Design the lifting propeller for the two anticlockwise rotors (seen from above) of a 65 g indoor quadcopter that also carries 10 g on its four rotors. It is pushed by hand onto a plain 1 mm shaft that stands 6 mm out of an 8 mm motor's nose, and must clear that nose; neighbouring rotor axes are 125 mm apart, and the tray for the craft leaves room for a 95 mm disc. The motor gives 1.6 mN m steadily and 2.4 mN m at 14,200 rpm, where about 30 g of lift is wanted; crashes into walls and floors are routine, and 20,000 are needed a year.

Steady torque sets the diameter, not the room. Hovering with payload takes 75 / 4 = 18.75 g a rotor. Lift and torque both grow with the square of the speed, so a 75 mm disc that lifts 30 g on 2.4 mN m takes 2.4 x 18.75 / 30 = 1.5 mN m for that, close under the 1.6 that the motor gives. For equal lift torque grows with diameter, so a disc of this shape over 80 mm would overload it, and one of 95 mm would take 1.9 mN m.

The two blades twist from 24 degrees at the root to 15 at the tip, which eases the load on the motor. Their section is a cambered aerofoil, 0.9 mm thick measured upright, 0.83 to 0.87 square to the blade, with thin edges, since a flat plate set so steeply would stall. The 30 g needs proof on a thrust stand.

Moulded PP bends in a crash rather than chipping, and the tips are blunt. The shaft enters a 1.2 mm bore and crushes four ribs that stand in to 0.8 mm, so it grips without glue. The bore is 5.7 mm deep, which leaves 0.3 mm over the motor's nose. A cored ring round it keeps the 6.7 mm hub's walls thin.

The model, in CadQuery:

```python
"""Propeller CCW."""

import math
import cadquery as cq

DRAFT = 0.5
LEAD_IN = 0.3
CRUSH = 0.1  # a side
SHAFT_D = 1
SHAFT_OUT = 6
PROP_D = 75
PROP_HUB_D = 6.7
PROP_HUB_H = 7.6
PROP_DOME = 2.5
PROP_GAP = 0.3
PROP_BORE = 1.2
PROP_GRIP = SHAFT_D - 2 * CRUSH  # within the bore's four ribs, which the shaft crushes
PROP_BOSS_D = 2.6
PROP_SHELL = 0.9
BLADE_Z = 2.2
BLADE_ROWS = [(1.9, 2.6), (10, 3.6), (19, 4.45), (28, 3.65), (35.3, 2.75)]  # radius, half chord in plan
BLADE_STATIONS = [(1.8, 3.4), *BLADE_ROWS[1:], (38.5, 2.4)]  # the same, where the section is set; wider at the root, which keeps its edges thick
BLADE_TRIM = 0.2  # by which the sections pass the plan, which trims them
BLADE_TIP_FLAT = 0.4
BLADE_ANGLES = (24, 15)  # of the chord, at root and tip; this twist eases the load on the motor
BLADE_T = 0.9
BLADE_EDGE = 0.3  # the section is an aerofoil, which thins to this at its leading and trailing edge
BLADE_TAPER = 2  # over this much of the chord
BLADE_CAMBER = 0.075  # of the chord; the hollow underside keeps so steep a blade from stalling
FAIRING = [(2, 2.1), (3.2, 1.1), (4.4, 0.35), (6, -0.2)]  # radius, height over the blade's back
FAIRING_HALF = 2.4


def lean(height, angle=DRAFT):
    """How far a drafted face leans over that height."""
    return height * math.tan(math.radians(angle))


def blade_slope(radius):
    root, tip = BLADE_ANGLES
    return math.tan(math.radians(root + (tip - root) * radius / (PROP_D / 2)))


def camber_height(radius, half_chord, y):
    """The z of a section's mean line, a parabola."""
    slope = blade_slope(radius)
    bow = 2 * BLADE_CAMBER * (1 + slope ** 2) / half_chord
    return BLADE_Z + slope * y + bow * (half_chord ** 2 / 2 - y ** 2)


def camber_line(radius, half_chord, half):
    """The three poles (y, z) of that line from -half to half."""
    trailing, middle, leading = (camber_height(radius, half_chord, y) for y in (-half, 0, half))
    return [(-half, trailing), (0, 2 * middle - (trailing + leading) / 2), (half, leading)]


def blade_face(radius, half_chord, side):
    """Points (y, z) on a section's back (side 1) or belly (-1), from the trailing edge forward."""
    def point(y):
        run = max(0, 1 - (half_chord - abs(y)) / BLADE_TAPER)
        return y, camber_height(radius, half_chord, y) + side * (BLADE_T - (BLADE_T - BLADE_EDGE) * run ** 2) / 2
    return [point((half_chord + BLADE_TRIM) * k / 5) for k in range(-5, 6)]


def blade():
    """A cambered, twisted blade along +x, with its leading edge toward +y and a blunt tip."""
    sections = []
    for radius, half_chord in BLADE_STATIONS:
        belly, back = (blade_face(radius, half_chord, side) for side in (-1, 1))
        section = (
            cq.Workplane("YZ", origin=(radius, 0, 0))
            .spline(belly)
            .lineTo(*back[-1])
            .spline(back[::-1])
            .close()
        )
        sections.append(section.val())
    plan = (
        cq.Workplane("XY")
        .moveTo(BLADE_ROWS[0][0], 0)
        .lineTo(*BLADE_ROWS[0])
        .spline(BLADE_ROWS)
        .tangentArcPoint((PROP_D / 2, BLADE_TIP_FLAT), relative=False)
        .lineTo(PROP_D / 2, 0)
        .mirrorX()
        .extrude(PROP_HUB_H, both=True)
    )
    return cq.Workplane(obj=cq.Solid.makeLoft(sections)).intersect(plan)


def fairing():
    """The blend from the hub down onto the back of the blade along +x."""
    trailing, (_, pole), leading = camber_line(*BLADE_STATIONS[0], half=FAIRING_HALF)
    sections = []
    for radius, height in FAIRING:
        section = (
            cq.Workplane("YZ", origin=(radius, 0, 0))
            .bezier([trailing, (0, pole + BLADE_T + 2 * height), leading])
            .bezier([leading, (0, pole - BLADE_T / 4), trailing])
            .wire()
        )
        sections.append(section.val())
    return cq.Workplane(obj=cq.Solid.makeLoft(sections))


def prop_hollow():
    """The shaft's bore and the ring that is cored round it."""
    depth, bore = SHAFT_OUT - PROP_GAP, PROP_BORE / 2
    boss, shell, ring = PROP_BOSS_D / 2, PROP_HUB_D / 2 - PROP_SHELL, depth - 0.9
    ribs = (
        cq.Workplane("XY")
        .polarArray(bore, 0, 360, 4)
        .circle(bore - PROP_GRIP / 2)
        .extrude(depth)
    )
    lead_in = cq.Solid.makeCone(bore + 0.1, PROP_GRIP / 2 - 0.05, 2 * LEAD_IN)
    shaft = cq.Workplane("XY").circle(bore).extrude(depth).cut(ribs).union(cq.Workplane(obj=lead_in))
    core = (
        cq.Workplane("XZ")
        .polyline([(boss, 0), (shell, 0), (shell - lean(ring), ring), (boss + lean(ring), ring)])
        .close()
        .revolve(360, (0, 0), (0, 1))
    )
    return shaft, core


def make_propeller_ccw():
    radius, shoulder = PROP_HUB_D / 2, PROP_HUB_H - PROP_DOME
    start, middle, end = (radius - 0.05, 0), (radius, BLADE_Z), (radius - 0.05, shoulder)
    side = cq.Edge.makeThreePointArc(cq.Vector(*start), cq.Vector(*middle), cq.Vector(*end))
    rise = side.tangentAt(1) * 1.15
    propeller = (
        cq.Workplane("XZ")
        .moveTo(*start)
        .threePointArc(middle, end)
        .spline([end, (0, PROP_HUB_H)], tangents=[(rise.x, rise.y), (-1.15, 0)], scale=False)
        .lineTo(0, 0)
        .close()
        .revolve(360, (0, 0), (0, 1))
    )
    for part in (blade(), fairing()):
        propeller = propeller.union(part).union(part.rotate((0, 0, 0), (0, 0, 1), 180))
    for hollow in prop_hollow():
        propeller = propeller.cut(hollow)
    return propeller


result = make_propeller_ccw()
```
